240 a year, for the rod joints of a fast picking robot. Each part gives a rod's socket a ball to swing on and screws into an aluminium body.

Measure from the ball's centre along the part's axis. The ball is 13 mm in diameter. The body's flat seat is 28 mm away and has an M8 thread at least 18 mm deep; tightening torque is 10 N m. The socket's plastic race covers half the ball and reaches 0.5 mm past the centre toward the body. The rod is 12 mm thick and in mid-swing stands square to the axis. Beside the race its full thickness begins 14 mm from the ball's centre, measured along the rod. From square it swings up to 44° toward the body and must touch nothing but the ball.

Load: 300 N, across the axis at worst, reversing with every move. The joint runs dry, without seals, indoors, against acetal.

The neck is the difficult place: thin enough for 44° of swing, thick enough for 300 N. I make it 6 mm with 2 mm fillets. At full swing the race's edge comes within 41.6° of the axis, while the fillet ends at 36°, so the race stays on the ball. An 8 mm neck would put the fillet at 45°, inside the race.

The neck is straight to 9.7 mm, where bending gives about 137 MPa. From there it widens to 11 mm at 17 mm. The swung rod clears this cone by about 1.4 mm.

The 11 mm shoulder seats on the body, so the tightened joint takes the bending before the thread does. Two flats, 9 mm apart, take a spanner. A relief behind the shoulder lets the M8 thread screw fully home.

Stainless 420 resists rust without oil and can be hardened. The stud is turned, then the ball is induction hardened and ground for a smooth dry run.

CAD program (CadQuery, mm):

```python
"""Ball stud."""

import math
import cadquery as cq

PAIR = 100
SEAT_W = 44  # between the seats of two ball studs
BALL_D, NECK_D, NECK_R, NECK_L, TAPER_L = 13, 6, 2, 10, 17
STUD_D, STUD_AF, STUD_FLAT, STUD_M, STUD_THREAD = 11, 9, 6, 8, 16
RELIEF_D, RELIEF_FLOOR, RELIEF_W, RELIEF_R = 6, 1.5, 3.2, 1  # thread relief after DIN 76-B
STUD_REACH = (PAIR - SEAT_W) / 2


def corners(*points):
    first, second = [cq.selectors.NearestToPointSelector((*p, 0)) for p in points]
    return first + second


def stud_section():
    """Radius along x, the ball's middle at the origin."""
    end, neck = STUD_REACH + STUD_THREAD, math.sqrt(BALL_D**2 - NECK_D**2) / 2
    return (
        cq.Sketch()
        .arc((0, -BALL_D / 2), (BALL_D / 2, 0), (NECK_D / 2, neck))
        .segment((NECK_D / 2, NECK_L))
        .segment((STUD_D / 2, TAPER_L))
        .segment((STUD_D / 2, STUD_REACH))
        .segment((RELIEF_D / 2, STUD_REACH))
        .segment((RELIEF_D / 2, STUD_REACH + RELIEF_FLOOR))
        .segment((STUD_M / 2, STUD_REACH + RELIEF_W))
        .segment((STUD_M / 2, end - 1))
        .segment((STUD_M / 2 - 1, end))
        .segment((0, end))
        .close()
        .assemble()
        .vertices(corners((NECK_D / 2, neck), (NECK_D / 2, NECK_L)))
        .fillet(NECK_R)
        .reset()
        .vertices(corners((RELIEF_D / 2, STUD_REACH), (RELIEF_D / 2, STUD_REACH + RELIEF_FLOOR)))
        .fillet(RELIEF_R)
        .reset()
    )


STUD_FLAT_Z = STUD_REACH - 2 - STUD_FLAT / 2

stud = cq.Workplane("XZ").placeSketch(stud_section()).revolve(360, (0, 0), (0, 1))

flats = (
    cq.Workplane("XY", origin=(0, 0, STUD_FLAT_Z))
    .pushPoints([(s * (STUD_AF + STUD_D) / 2, 0) for s in (-1, 1)])
    .box(STUD_D, STUD_D, STUD_FLAT)
)

result = stud.cut(flats)
```
